Where cables leave a moving joint of an exoskeleton they must be held fast, so that the flexing never reaches their plugs. This piece is one half of that clamp; 32 are needed a year. The clamp sits on a metal bar 9 wide, with two M3 threads 30 apart, and a cover leaves just over 9 mm of height above the bar. Three cables cross the bar with their centres 4.5 above it: a flat twin of 7 × 3.4 midway between the screws, a round one of 3.4 at 9 to one side, and a 1.5 sensor lead at 9 to the other. Some joints lack one or another of them. Pull on the cables is light but repeats at every step.

Height decides the thickness: two jaws of 4.5 make 9 and just pass under the cover. The split lies at the cables' centre line, so both halves have the same grooves and one shape serves as upper and lower jaw when turned over.

The grooves are 0.2 smaller than the cables: 3.2 for the twin and the round cable, 1.3 for the sensor lead. Closing the jaws face to face therefore gives a set squeeze that doesn't depend on how hard the screws are tightened, and a missing cable doesn't tilt the clamp.

PA12 is kind to the insulation and prints with the grooves in place. The jaw is 9 wide like the bar and 39 long, which leaves material outside the screws. Countersinks keep the heads flush under the cover.

The part in build123d (millimetres):

```python
"""Clamp jaw, as the upper one lies: z = 0 is the split, 4.5 above the bar."""

import math
from typing import NamedTuple
from build123d import *

CLEAR = {3: 3.4, 4: 4.5, 5: 5.5, 6: 6.6}
SUNK_HEAD = 2.24  # ISO 10642 head, in diameters
DRILL_POINT = 140
CABLE_D = 3.4
TWIN_W = 7
SOLE_LEAD_D = 1.5
CABLE_SQUEEZE = 0.2
CLAMP_X, CLAMP_W, CLAMP_HALF, JAW_H, CLAMP_SCREW_Y, CLAMP_Y = -31.5, 9, 19.5, 4.5, 15, {"power": 0, "bus": 9, "sole": -9}
X = Vector(1, 0, 0)
Z = Vector(0, 0, 1)
CUT = Mode.SUBTRACT


def polar(r, angle, centre=(0, 0)):
    return centre[0] + r * math.cos(math.radians(angle)), centre[1] + r * math.sin(math.radians(angle))


def turn_at(before, corner, after):
    """Headings into and out of a corner, and its turn in radians (left is positive)."""
    a, b = (Vector(*corner[:2]) - Vector(*before[:2])).normalized(), (Vector(*after[:2]) - Vector(*corner[:2])).normalized()
    return a, b, math.atan2(a.cross(b).Z, a.dot(b))


def outline(corners):
    """A face from corners (a, b) or (a, b, radius)."""
    arcs = []
    for k, corner in enumerate(corners):
        p, (a, b, turn) = Vector(*corner[:2]), turn_at(corners[k - 1], corner, corners[(k + 1) % len(corners)])
        r = corner[2] if len(corner) > 2 else 0
        run = r * math.tan(abs(turn) / 2)
        arcs.append((p - a * run, p + (b - a).normalized() * r * (1 / math.cos(turn / 2) - 1), p + b * run) if run > 1e-6 else (p,))
    edges = []
    for arc, following in zip(arcs, arcs[1:] + arcs[:1]):
        if len(arc) == 3:
            edges.append(Edge.make_three_point_arc(*arc))
        if (following[0] - arc[-1]).length > 1e-6:
            edges.append(Edge.make_line(arc[-1], following[0]))
    face = Face(Wire(edges))
    return face if face.normal_at().Z > 0 else -face


def rectangle(a0, a1, b0, b1, r=0):
    return outline([(a0, b0, r), (a1, b0, r), (a1, b1, r), (a0, b1, r)])


def disc(d, at=(0, 0)):
    return Face(Wire.make_circle(d / 2)).moved(Pos(*at))


def hull(p, rp, q, rq):
    """Two circles and the tangents between them; a slot if the radii are equal."""
    way, lean = math.degrees(math.atan2(q[1] - p[1], q[0] - p[0])), math.degrees(math.acos((rp - rq) / math.dist(p, q)))
    a = [polar(rp, way + t, p) for t in (lean, 180, -lean)]
    b = [polar(rq, way + t, q) for t in (-lean, 0, lean)]
    return Face(Wire([Edge.make_three_point_arc(*a), Edge.make_line(a[2], b[0]), Edge.make_three_point_arc(*b), Edge.make_line(b[2], a[0])]))


def slot(p, q, width):
    return hull(p, width / 2, q, width / 2)


def _extrude(sketches, plane, way, start, end, mode, frame):
    sketches = sketches if isinstance(sketches, list) else [sketches]
    faces = [face.moved(frame * Pos(way * min(start, end)) * plane.location) for sketch in sketches for face in sketch.faces()]
    return extrude(faces, abs(end - start), dir=heading(frame, way), mode=mode)


def along_x(sketch, start, end, mode=Mode.ADD, frame=Location()):
    """Extrudes a sketch drawn in (y, z)."""
    return _extrude(sketch, Plane.YZ, X, start, end, mode, frame)


def along_z(sketch, start, end, mode=Mode.ADD, frame=Location()):
    """Extrudes a sketch drawn in (x, y)."""
    return _extrude(sketch, Plane.XY, Z, start, end, mode, frame)


def point(frame, *at):
    return (frame * Pos(*at)).position


def heading(frame, way):
    return point(frame, way) - frame.position


class Drilled(NamedTuple):
    """A hole from its mouth: drill, tap, ream, bore or mill (flat-bottomed)."""

    kind: str
    at: Vector
    way: Vector
    d: float
    depth: float
    mouth: float = 0
    pitch: float = 0

    def profile(self):
        r, cone = self.d / 2, 1 / math.tan(math.radians(DRILL_POINT / 2))
        start = [(0, 0), (self.mouth / 2, 0), (r, self.mouth / 2 - r)] if self.mouth else [(0, 0), (r, 0)]
        if self.kind in ("bore", "mill"):
            return [*start, (r, self.depth), (0, self.depth)]
        core = [(self.drill / 2, self.depth), (self.drill / 2, self.drilled)] if self.kind != "drill" else []
        return [*start, (r, self.depth), *core, (0, self.drilled + self.drill / 2 * cone)]

    @property
    def drill(self):
        return round(self.d - 0.2, 1) if self.kind == "ream" else self.d - self.pitch

    @property
    def drilled(self):
        return self.depth + {"tap": 2.5 * self.pitch, "ream": 1}.get(self.kind, 0)

    def moved(self, frame):
        return self._replace(at=point(frame, self.at), way=heading(frame, self.way))

    def flipped(self):
        return self._replace(at=Vector(-self.at.X, self.at.Y, self.at.Z), way=Vector(-self.way.X, self.way.Y, self.way.Z))


def holes(kind, points, way, d, depth, mouth=0, pitch=0):
    return [Drilled(kind, Vector(p), way, d, depth, mouth, pitch) for p in points]


def sunk(points, way, screw, wall):
    return holes("drill", points, way, CLEAR[screw], wall + 0.5, SUNK_HEAD * screw)


def drill(table):
    """Cuts a table of holes into the piece being built."""
    add([Solid.revolve(Face(Wire.make_polygon([(r, 0, h) for r, h in hole.profile()])), 360, Axis.Z).moved(Plane(hole.at, z_dir=hole.way).location) for hole in table], mode=CUT)


CLAMP_SCREWS = [(CLAMP_X, s * CLAMP_SCREW_Y) for s in (-1, 1)]
CLAMP_HOLES = sunk([(0, y, JAW_H) for _, y in CLAMP_SCREWS], -Z, 3, JAW_H)

# Two of these, face to face, squeeze the flat twin ("power"), the round cable ("bus") and the sensor lead ("sole")
twin, d = (TWIN_W - CABLE_D) / 2, CABLE_D - CABLE_SQUEEZE
with BuildPart() as jaw:
    along_z(rectangle(-CLAMP_W / 2, CLAMP_W / 2, -CLAMP_HALF, CLAMP_HALF, 1), 0, JAW_H)
    along_x([slot((-twin, 0), (twin, 0), d), disc(d, (CLAMP_Y["bus"], 0)), disc(SOLE_LEAD_D - CABLE_SQUEEZE, (CLAMP_Y["sole"], 0))], -CLAMP_W, CLAMP_W, CUT)
    drill(CLAMP_HOLES)

result = jaw.part
```
